Axle for the small front wheel of a children's floor robot. It stays still in a plastic fork while the wheel turns on it.
- Datum: the fork's mid-plane. The cheeks stand from 4.0 to 5.6 mm on each side, with aligned holes of 1.97 mm.
- Each cheek is rounded to a radius of 3.1 mm about the hole, and the pin's end should look tidy there.
- The acetal wheel has a 2.24 mm bore and a boss 7.5 mm long between the cheeks.
- Load at the wheel: 20 N when a child leans on the robot.
- Pushed in from one side with a small hand press; it must not work out, since it would be a small loose part.
- Indoor use, damp hands.
- 30,000 a year.

A loose pin would be a hazard, so it has to hold in the fork without a second fastener. A 2 mm shank in the 1.97 mm holes gives a press fit, and a knurl under the head bites into the first cheek. A plain shank would hold only by the 0.03 mm press, which slackens as the plastic creeps. The knurl is straight and 2.1 mm over its crests, so they reach 0.065 mm into the wall of the hole, where a plain shank presses 0.015 mm. It runs 1.3 mm from the head, so that it stays within the 1.6 mm cheek.

The load allows plain steel. With 20 N spread over the wheel's boss and the cheeks' middles 4.8 mm from centre, the bending moment is 10 × (4.8 − 1.9) = 29 N·mm. On a 2 mm pin that is 37 MPa.

C10C is made for cold heading, which forms the head from wire with no turning. The knurl is then rolled into the shank. Nickel plating keeps damp hands from rusting it.

The head is 2.8 mm across and 0.5 mm high, with a bevelled edge. It stops the pin at the right depth and sits well inside the rounded cheek. The shank is 11.3 mm long, so it passes through the full 11.2 mm of the fork. A small bevel at its tip finds the second hole.

The model, in build123d:

```python
"""Caster pin, with a straight knurl under its head.

z = 0 is the underside of the head, which seats on the cheek 5.6 mm from the fork's mid-plane; the shank runs toward -z.
"""

from build123d import *

FORK_HALF = 5.6
PIN_D = 2
PIN_HEAD_D = 2.8
PIN_HEAD_H = 0.5
PIN_L = 2 * FORK_HALF + 0.1
KNURL_D = 2.1  # over its crests
KNURL_L = 1.3  # ends within the 1.6 mm cheek
KNURL_CRESTS = 30


def pin_profile(length):
    r, head = PIN_D / 2, PIN_HEAD_D / 2
    return [(0, -length), (r - 0.2, -length), (r, 0.3 - length), (r, 0), (head, 0), (head, PIN_HEAD_H - 0.2), (head - 0.3, PIN_HEAD_H), (0, PIN_HEAD_H)]


with BuildPart() as pin:
    with BuildSketch(Plane.XZ):
        Polygon(*pin_profile(PIN_L), align=None)
    revolve(axis=Axis.Z)
    # rolled knurl: its 90 degree grooves sink as far into the shank as its crests rise
    groove = (KNURL_D - PIN_D) * 2**0.5
    Cylinder(KNURL_D / 2, KNURL_L, align=(Align.CENTER, Align.CENTER, Align.MAX))
    with PolarLocations(KNURL_D / 2, KNURL_CRESTS):
        Box(groove, groove, KNURL_L, rotation=(0, 0, 45), align=(Align.CENTER, Align.CENTER, Align.MAX), mode=Mode.SUBTRACT)

result = pin.part
```
